This plate closes a camera drone's electronics bay and serves as its battery deck. Datum: craft centre, plate underside, nose toward -y.

- M2 standoffs: (±14, ±83), (±28.5, 0).
- Strap brackets: M2 screws from below at (±21.75, ±10.1).
- Action camera mount: M2 press nuts, 3.5 mm holes, at (0, -67.5) and (±7, -44).
- Two battery leads rise at (±3.6, 83), in a soft liner about 15 mm wide; the deck must slide in from the nose side round them.
- At the nose, a tilted lens rises 1.6 mm above the datum, within x ±6, from y = -79.5 forward.
- Duct walls of 48.1 mm radius stand round (±59, ±47.5).
- Screw ends stand 0.5 mm below at (±18, -4), (0, 14) and (0, -22).

The strap pulls each bracket up with 60 N and the battery down with 120 N; a landing adds 22 N. Warm air must get out. Keep it cheap: 5,000 a year.

All the work lies in the outline, so I rout it from 2 mm carbon laminate, with a modulus of at least 55 GPa across the craft. Phenolic laminate costs far less, but doesn't bear the strap.

The sides follow the ducts at 48.3 mm radius, at least 0.2 mm clear of their walls. The nose has a notch that widens from 13 to 22 mm for the lens. The tail has one that is open aft, so the deck can slide round the wired leads. Vents and four slots let air out and save mass. Inside corners have 1.1 mm radius for the cutter.

Between the slots a strip 22 mm wide crosses from standoff to standoff. With 22 N in its middle it carries 22 × 57 / 4 = 314 N mm, or 21 MPa. In phenolic laminate, with a modulus of 8 GPa, it also sags about 0.7 mm, more than the 0.5 mm over the screw ends. The strap does worse: each bracket pulls 21.75 mm from the middle, which adds 60 × 21.75 = 1305 N mm, or 89 MPa and about 2.6 mm. Together that is 110 MPa, where such laminate breaks at about 100 to 135 MPa, and 3.3 mm of sag. So in phenolic laminate the deck comes down on the screws and may crack.

Carbon costs more, but 110 MPa is well below its strength of some 400 MPa or more, and the same sum gives a sag of 3.3 × 8 / 55 = 0.48 mm, with all the load taken in the middle. This leaves little over the screw ends, so the gap still needs a test with the strap tight. Carbon also conducts, so the soft liner must keep the battery leads off the edges of the tail notch.

The part in CadQuery (millimetres):

```python
"""Top plate."""

import math
import cadquery as cq

MOTOR_X, MOTOR_Y = 59, 47.5
TOP_T = 2  # carbon laminate, at least 55 GPa across the craft
END_POST_X, END_POST_Y, SIDE_POST_X = 14, 83, 28.5
M2_CLEAR = 2.2
ROUTED_R = 1.1  # corner radius of the outline, vents and slots
REAR_VENTS = [[(0, 22.5), (9.5, 29.5), (8, 38), (0, 34.5)], [(0, 39), (7, 42.5), (7, 53), (0, 50)], [(0, 54), (7, 57), (8.5, 62), (0, 66.5)]]
TOP_FRONT_VENT = [(0, -25), (9, -33), (8, -39), (0, -36)]
TOP_END_VENTS = [[(1.3, 70), (9.5, 65.5), (13.5, 76), (11, 79), (8, 76.5), (1.3, 76.5)], [(1.3, -75.5), (1.3, -72), (9.5, -65.5), (14.5, -76), (12, -79.5), (8.5, -75.5)]]
TOP_EDGE_R, TOP_END, TOP_SIDE, TOP_SHOULDER_Y = 48.3, 86.2, 31, 77
LENS_NOTCH = [(6.5, -79), (11, -TOP_END)]
PLUG_NOTCH = [(5.4, 79), (7.6, 81.2), (7.6, TOP_END)]
MOUNT_SCREWS = [(0, -67.5), (-7, -44), (7, -44)]
PRESS_NUT_HOLE = 3.5
LOOP_X = 20
LOOP_T = 3.5
LOOP_W = 24.4
STRAP_W = 16
LOOP_SCREW_X, LOOP_SCREW_Y = LOOP_X + LOOP_T / 2, (LOOP_W + STRAP_W) / 4
PAD_WINDOW = [(2, 11), (8.5, 13), (8.5, 23.5), (2, 18)]
MOTORS = [(side * MOTOR_X, end * MOTOR_Y) for side in (1, -1) for end in (1, -1)]
NOSE_POSTS = [(-END_POST_X, -END_POST_Y), (END_POST_X, -END_POST_Y)]
TAIL_POSTS = [(-END_POST_X, END_POST_Y), (END_POST_X, END_POST_Y)]
SIDE_POSTS = [(-SIDE_POST_X, 0), (SIDE_POST_X, 0)]
POSTS = NOSE_POSTS + TAIL_POSTS + SIDE_POSTS
LOOP_SCREWS = [(side * LOOP_SCREW_X, end * LOOP_SCREW_Y) for side in (1, -1) for end in (1, -1)]


def across(half):
    """The corners of a whole outline from those of its +x half."""
    return half + [(-x, y) for x, y in reversed(half) if x]


def prism(points):
    """A polygon through the thickness of the plate."""
    return cq.Workplane("XY").polyline(points).close().extrude(TOP_T)


shoulder_x = MOTOR_X - math.sqrt(TOP_EDGE_R**2 - (TOP_SHOULDER_Y - MOTOR_Y) ** 2)
edge = [(END_POST_X + 2, TOP_END), (shoulder_x + 0.5, TOP_SHOULDER_Y - 0.9), (TOP_SIDE, MOTOR_Y)]
plate = prism(across(LENS_NOTCH + [(x, -y) for x, y in edge] + edge[::-1] + PLUG_NOTCH[::-1]))
for x, y in MOTORS:
    plane = cq.Plane(origin=(x, y, 0), xDir=(x, 0, 0), normal=(0, 0, 1))
    plate = plate.cut(cq.Workplane(plane).circle(TOP_EDGE_R).extrude(TOP_T))

vents = [across(vent) for vent in [*REAR_VENTS, TOP_FRONT_VENT]]
vents += [[(side * x, y) for x, y in vent] for vent in TOP_END_VENTS for side in (1, -1)]
vents += [[(side * x, end * y) for x, y in PAD_WINDOW] for side in (1, -1) for end in (1, -1)]
for vent in vents:
    plate = plate.cut(prism(vent))

result = (
    plate.edges("|Z")
    .fillet(ROUTED_R)
    .faces(">Z")
    .workplane(origin=(0, 0, TOP_T))
    .pushPoints(POSTS + LOOP_SCREWS)
    .hole(M2_CLEAR)
    .faces(">Z")
    .workplane(origin=(0, 0, TOP_T))
    .pushPoints(MOUNT_SCREWS)
    .hole(PRESS_NUT_HOLE)
)
```
